- Lifts a toy quadcopter: 0.39 N at 29,000 rpm, turning clockwise seen from above and blowing down.
- One of the two in each craft sits on an upright motor, the other on an inverted one.
- Datum: the motor's face. The shaft is 1.0 mm across and stands 5 mm proud; the motor's sleeve rises 0.7 mm round it.
- The next motor's end, up to 12.5 mm across, stands 25 mm from the axis, 0.4 mm behind the datum.
- Guard ribs limit the swept circle to 58 mm.
- Peak torque 2.5 mN m; free speed 46,000 rpm.
- It hits furniture, and fingers may reach it.
- Assemblers must tell it from its anticlockwise partner.
- 100,000 a year.

One moulding has to serve upright and inverted motors. The 4 mm hub is therefore bored right through, with a lead-in at each end, and its blades lie at mid-height. Pressed flush with the shaft's end, they run 3 mm from the motor's face, about 2 mm clear of the next motor.

The diameter is 55 mm, inside the ribs' limit; tip speed is π x 0.055 x 29,000 / 60 = 84 m/s. Blades are cambered, 7.8 mm wide at 22° at a radius of 10 mm and 4.4 mm at 9° at the tip. They thin from about 1.5 mm at the hub to 0.8.

PP suits blades that strike things: it bends before it breaks. Root stress is estimated at 4 MPa at full throttle.

Three flats, 0.8 mm across, grip the 1.0 mm shaft and leave corners for the plastic to yield into. Peak torque asks 2.5 / 0.5 = 5 N of friction there. One dimple on the hub marks the hand.

The part in FreeCAD (millimetres):

```python
"""Clockwise propeller, about the middle of its hub. The dimpled end (+z) is up in flight: the motor's face is at z = -3 if the motor is upright, and at z = 3 if it is inverted."""

import math
import FreeCAD as App
import Part
from FreeCAD import Vector

DRAFT = 1  # degrees, where pins() is given none; each call here gives its own
HUB_D, HUB_H, HUB_GRIP = 5, 4, 0.8  # the bore goes through and has three flats, which the shaft presses back from the last size
BLADE_SECTION = [(0, 0), (0.06, 0.68), (0.2, 0.95), (0.5, 1), (0.8, 0.85), (0.92, 0.52), (1, 0)]  # share of the chord behind the leading edge, and of the thickness over the edge's
BLADE_EDGE, CAMBER = 0.3, 0.06
BLADE_ROWS = [(1.5, 4.2, 24, 1.6), (4.6, 5.6, 26, 1.25), (10, 7.8, 22, 0.9), (17.5, 7.6, 16, 0.85), (24, 6, 11, 0.85), (27.5, 4.4, 9, 0.8)]  # radius, chord, pitch angle, thickness
MARKS, MARK_D, MARK_DEPTH = {1: 1, -1: 2}, 0.8, 0.3  # dimples on top of the hub: one for clockwise, two for anticlockwise


def eased(rows, count):
    """Rows at even steps, on curves that pass through the given ones and never overshoot them."""
    steps = [math.dist(a[:3], b[:3]) for a, b in zip(rows, rows[1:])]
    rates = [[(v - u) / h for u, v in zip(a, b)] for a, b, h in zip(rows, rows[1:], steps)]
    slopes = [rates[0], *([2 * p * q / (p + q) if p * q > 0 else 0 for p, q in zip(a, b)] for a, b in zip(rates, rates[1:])), rates[-1]]
    out = []
    for i in range(count):
        s, k = i * sum(steps) / (count - 1), 0
        while k < len(steps) - 1 and s > steps[k]:
            s, k = s - steps[k], k + 1
        t, h = s / steps[k], steps[k]
        out.append([(1 + 2 * t) * (1 - t) ** 2 * a + t * (1 - t) ** 2 * h * p + t * t * (3 - 2 * t) * b + t * t * (t - 1) * h * q for a, b, p, q in zip(rows[k], rows[k + 1], slopes[k], slopes[k + 1])])
    return out


def pins(places, d, root, tip, draft=DRAFT):
    """Round bosses or holes along z, d across at their tip and wider toward their root."""
    length = abs(tip - root)
    along = Vector(0, 0, tip - root)
    if not draft:
        return [Part.makeCylinder(d / 2, length, Vector(x, y, root), along) for x, y in places]
    return [Part.makeCone(d / 2 + length * math.tan(math.radians(draft)), d / 2, length, Vector(x, y, root), along) for x, y in places]


def blade_point(radius, chord, angle, hand, share):
    """On a blade's cambered middle line, at a share of the chord behind the leading edge."""
    ahead, slant = chord * (0.5 - share), math.radians(angle)
    return Vector(radius, -hand * ahead * math.cos(slant), ahead * math.sin(slant) + 4 * CAMBER * chord * share * (1 - share))


def spline(points, parameters):
    """Edge through the points, each at its own parameter."""
    curve = Part.BSplineCurve()
    curve.interpolate(Points=points, Parameters=parameters)
    return curve.toShape()


hand = 1

sections, shares = [], [float(share) for share, _ in BLADE_SECTION]
for *row, thick in eased(BLADE_ROWS, 12):
    back, face = ([blade_point(*row, hand, share) + Vector(0, 0, s * (BLADE_EDGE + full * (thick - BLADE_EDGE)) / 2) for share, full in BLADE_SECTION] for s in (1, -1))
    sections.append(Part.Wire([spline(back, shares), Part.makeLine(back[-1], face[-1]), spline(face, shares), Part.makeLine(face[0], back[0])]))
blade, top = Part.makeLoft(sections, True, False, False, 8), HUB_H / 2

prop = Part.makeCylinder(HUB_D / 2, HUB_H, Vector(0, 0, -top))
prop = prop.makeFillet(0.3, [e for e in prop.Edges if isinstance(e.Curve, Part.Circle)])
prop = prop.fuse([blade.rotated(Vector(0, 0, 0), Vector(0, 0, 1), turn) for turn in (0, 180)])

# bore
corner = HUB_GRIP / 2 / math.cos(math.pi / 3)
corners = [Vector(corner * math.cos(math.radians(a)), corner * math.sin(math.radians(a)), -top) for a in (0, 120, 240)]
bore = Part.Face(Part.makePolygon(corners + corners[:1])).extrude(Vector(0, 0, HUB_H))
bore = bore.makeFillet(0.2, [e for e in bore.Edges if e.BoundBox.ZLength > HUB_H / 2])
prop = prop.cut(bore)

prop = prop.cut([cone for s in (-1, 1) for cone in pins([(0, 0)], HUB_GRIP - 0.1, s * (top + 0.1), s * (top - 0.5), 35)])  # lead-ins
prop = prop.cut(pins([(s * 0.3 * HUB_D, 0) for s in (1, -1)[:MARKS[hand]]], MARK_D, top + 1, top - MARK_DEPTH, 0))

result = prop
Part.show(result)
```
